Each side gate of a crate carrier has an upright between its bottom and top rails, and this one also holds a socket for a sorting table's leg. There are two in a carrier, so 100 a year.

Take z from the top of the bottom rail, which is 50 mm deep outward from the gate's sheet. The top rail's underside is 215.2 mm up at the upright's centre, and falls rearward by 0.1047 mm per mm. That rail reaches only 23 mm outward from the sheet. The sheet lies against the inner side. It has a solid strip 105 mm wide here, and the upright's centre is 15 mm from the strip's front edge.

The socket's bracket lies on the forward face, with 6.6 mm holes at z 81.35 and 153.35. The leg stands 38 mm outward of the upright's centre and brings 100 N.

Crates leaning on a 15° slope put about 250 N on the upright. The gate lives outdoors, and the bracket must come off for repair.

Rectangular tube, 40 × 20 × 1.5 in S235, needs only sawing, two holes and an end plate. It is welded between the rails and painted with the gate.

The 40 mm side points outward, in the direction of the crates' push. With 250 N at mid-length the moment is 250 × 215 / 4 = 13.4 N m, which gives 8 MPa, so the wall is chosen for welding and not for load. At 40 deep the tube stays 10 mm inside the bottom rail's outer face. At 20 wide it stays on the solid strip, 5 mm from the window.

The foot is square, and the top is sawn at 5.98° to meet the sloping rail without a gap over the 23 mm that the rail covers. The other 17 mm stand outside the rail, where a bare tube would leave a mouth of 15.5 × 17 mm open to the rain, which would stand in the tube and rust it from within. So a plate of 2 mm S235 sheet, 40 × 20 mm, closes the whole top, and the tube is sawn 2 mm shorter for it. The plate is welded on tight all round before the upright goes into the gate, and its bead is ground flush on the inner side, where the gate's sheet lies. The two holes vent the tube in welding. A cap over the outer 17 mm alone would make the uprights of the left and the right gate differ, as the bracket lies on the forward face in both.

A 1.5 mm wall is too thin to tap, and a nut inside a closed tube can't be reached. The two 9 mm holes are countersunk for M6 rivet nuts, which lie flush under the bracket.

The model, in build123d:

```python
"""Tall rib. Upright of a side gate, from z = 0, mitred under the top rail and closed there by a plate. Of a gate's three uprights, k = 0 to 2 from the front, the first two carry a socket; this is the first."""

import math
from build123d import *

SHEET = 2
Y_BACK = -690
BED = 1480
Z_TOP = 920
Z_POST = 765
TUBE_WALL = 2
RIVET_NUT_D = 9
TOP_RAIL, LOW_RAIL, RIB = 25, (50, 30), (40, 20)
GATE_WALL = 1.5
Z_LOW_RAIL = 615
GATE_FALL = (Z_TOP - Z_POST) / BED  # the side gates follow the line from nose to post
RIB_Y = (-235, 255, 680)
TAB_PITCH = 72
TAB_DOWN = 125
CUT = Mode.SUBTRACT


def corners_of(pitch, at=(0, 0)):
    return sorted({(at[0] + i * pitch[0] / 2, at[1] + j * pitch[1] / 2) for i in (-1, 1) for j in (-1, 1)})


def box_tube(wide, high, long, wall=TUBE_WALL):
    """A length of hollow section along z, about its middle."""
    with BuildPart() as tube:
        with BuildSketch():
            RectangleRounded(wide, high, 2 * wall)
            RectangleRounded(wide - 2 * wall, high - 2 * wall, wall, mode=CUT)
        extrude(amount=long / 2, both=True)
    return tube.part


def gate_top(y):
    return Z_TOP - (y - Y_BACK) * GATE_FALL


def gate_under(y):
    """Height of the top rail's underside."""
    return gate_top(y) - TOP_RAIL * math.hypot(1, GATE_FALL)


Z_RIB = Z_LOW_RAIL + LOW_RAIL[1] / 2


def rib_long(k):
    return gate_under(RIB_Y[k]) - SHEET - Z_RIB


def tab_z(k):
    return gate_top(RIB_Y[k]) - TAB_DOWN


k = 0

with BuildPart() as rib:
    add(Pos(0, 0, rib_long(k)) * box_tube(*RIB, 2 * rib_long(k), GATE_WALL))
    top = Plane((0, 0, rib_long(k)), (1, 0, 0), (0, GATE_FALL, 1))
    with BuildSketch(top.offset(-SHEET)):  # the end plate, drawn as one with the tube's walls and trimmed with them
        RectangleRounded(RIB[0] - GATE_WALL, RIB[1] - GATE_WALL, GATE_WALL)
    extrude(amount=2 * SHEET)
    split(bisect_by=top, keep=Keep.BOTTOM)
    if k < 2:
        with Locations(Plane.XZ.offset(RIB[1] / 2)), Locations(*corners_of((0, TAB_PITCH), (0, tab_z(k) - Z_RIB))):
            CounterSinkHole(RIVET_NUT_D / 2, 5, 2 * GATE_WALL, 90)

result = rib.part
```
